People should notice the front of our driverless truck from the side of an aisle. The designers want a green line that seems lit, running round the bottom of its black face. No lead comes to this spot, so it has to work without power.

The line lies in a flat bed in the cover. From the bed's lower edge and its middle: the bed is 500 wide with R135 lower corners, and has a 4 mm radius where its floor meets the side. The black panel inside it is 3 mm thick. Its edge runs 231.5 either side and 18.5 up, with R116.5 corners, and steps outwards at 235.5 up.

No load but a cleaning cloth. Lit halls; 200 a year.

Edge-glow acrylic needs no lamp. Its dye gathers the hall's light over the whole face and sends it out at the cut edges. A plain strip would not seem lit, though: its inner edge faces the black panel 0.5 mm away, its outer edge the side of the bed, and the face that people see would be merely green. So the front face has a groove 4 mm wide and 0.5 mm deep, engraved along the middle of the whole U; at its matt floor the light leaves as at an edge, but towards the aisle.

I cut it as one U, 492 wide and 231 high, so that no joint interrupts the glow. The strip is 14 mm wide: broad enough to gather light, and narrow enough to read as a line. It keeps 4 mm from the bed's edge, clear of the foot radius, which would otherwise tilt it. Towards the black panel it leaves 0.5 mm, so the sheets can expand without pushing each other up.

At 3 mm it lies flush with the panel. The laser leaves the edges smooth and clear, and engraves the groove in the same run. The sheet is cast, because extruded acrylic engraves almost clear, and a clear floor would keep the light in. It is flat, needs no bending, and is glued to the bed in 5 mm spots about 60 mm apart, under the groove. Glue over the whole back would draw the light off into the cover.

The part in CadQuery (millimetres):

```python
"""Light guide."""

import cadquery as cq

FACE_HALF = 250
FACE_R = 135
PANEL_T, PANEL_MARGIN, GUIDE_W, GUIDE_TOP = 3, 4, 14, 235
GROOVE_W, GROOVE_DEPTH = 4, 0.5  # engraved in the front face; its matt floor lets the light out

PANEL_HALF = FACE_HALF - PANEL_MARGIN


def chin(inset, top, z=0, thickness=PANEL_T):
    """The U round the bottom of the recess."""
    half = PANEL_HALF - inset
    bottom = PANEL_MARGIN + inset
    radius = FACE_R - PANEL_MARGIN - inset
    return (
        cq.Workplane("XY", origin=(0, 0, z))
        .polyline([(-half, bottom), (half, bottom), (half, top), (-half, top)])
        .close()
        .extrude(thickness)
        .edges("|Z")
        .edges("<Y")
        .fillet(radius)
    )


groove_z = PANEL_T - GROOVE_DEPTH
groove = chin((GUIDE_W - GROOVE_W) / 2, GUIDE_TOP + 10, groove_z, GROOVE_DEPTH).cut(
    chin((GUIDE_W + GROOVE_W) / 2, GUIDE_TOP + 20, groove_z, GROOVE_DEPTH)
)

result = chin(0, GUIDE_TOP).cut(chin(GUIDE_W, GUIDE_TOP + 10)).cut(groove)
```
